- Closes the mouth of one winding slot in a motor's stator, so that no wire can reach the rotor.
- Datum: the motor's axis. The core is 140 mm long.
- Slot: starts 39.4 mm from the axis, 3.5 mm wide there, and widens outward between flanks 10 degrees apart. Its mouth toward the rotor is 2.2 mm wide.
- A 0.25 mm insulating liner covers the flanks and leaves the mouth open. It stands 2.5 mm out of each end of the core.
- The copper wires lie behind the wedge and need as much of the slot as possible.
- Up to 480 V between winding and core; winding at up to 140 °C; hot gear oil and varnish.
- 36 in each motor, so 21,600 a year.

The wedge must insulate, hold the wires back and take little room. A solid strip would cost copper space, so I fold a U from 0.25 mm aramid paper, which stands the heat, the oil and the varnish.

The closed side of the U lies under the slot's lips and bridges the 2.2 mm mouth. It is rounded, with its crown 39.42 mm from the axis, just behind the lips. Its legs run outward along the liner to 44 mm and lap it by about 3 mm, so there is no straight gap from wire to core. The wires fill the inside of the U, and little more than the paper's thickness is lost.

It is 145 mm long, flush with the liner, and so stands 2.5 mm out of the core at each end, where the wires bend over the edge. The paper is cut to strips, folded and slid in from the end. Varnish then bonds it to liner and winding.

The part in FreeCAD (millimetres):

```python
"""Slot wedge."""

from math import copysign, cos, radians, sin, tan

import FreeCAD as App
import Part
from FreeCAD import Vector

CORE_L = 140
SLOTS = 36
TOOTH_W = 3.4
SLOT_IN = 39.4
SLOT_OUT = 51.5
LINER_T, LINER_CUFF, WEDGE_IN, WEDGE_OUT = 0.25, 2.5, 41.05, 44  # the wedge is a U of the same paper, and laps the liner


def polar(r, angle):
    return r * cos(radians(angle)), r * sin(radians(angle))


def slot_shape(inset=0, start=SLOT_IN, end=SLOT_OUT):
    """A stator slot on +x, between teeth with parallel sides: square at start, and round about end."""
    half = 180 / SLOTS
    side = TOOTH_W / 2 + inset
    r = end * sin(radians(half)) - side
    near, far = start * tan(radians(half)) - side / cos(radians(half)), Vector(end, 0, 0) + Vector(*polar(r, 90 + half), 0)
    far_low = Vector(far.x, -far.y, 0)
    sides = Part.makePolygon([far, Vector(start, near, 0), Vector(start, -near, 0), far_low])
    arc = Part.Arc(far_low, Vector(end + copysign(r, end - start), 0, 0), far).toShape()
    return Part.Face(Part.Wire(sides.Edges + [arc]))


half_l = CORE_L / 2 + LINER_CUFF
section = slot_shape(LINER_T, WEDGE_OUT, WEDGE_IN).cut(slot_shape(2 * LINER_T, WEDGE_OUT, WEDGE_IN))
section.translate(Vector(0, 0, -half_l))
wedge = section.extrude(Vector(0, 0, 2 * half_l))

result = wedge
Part.show(result)
```
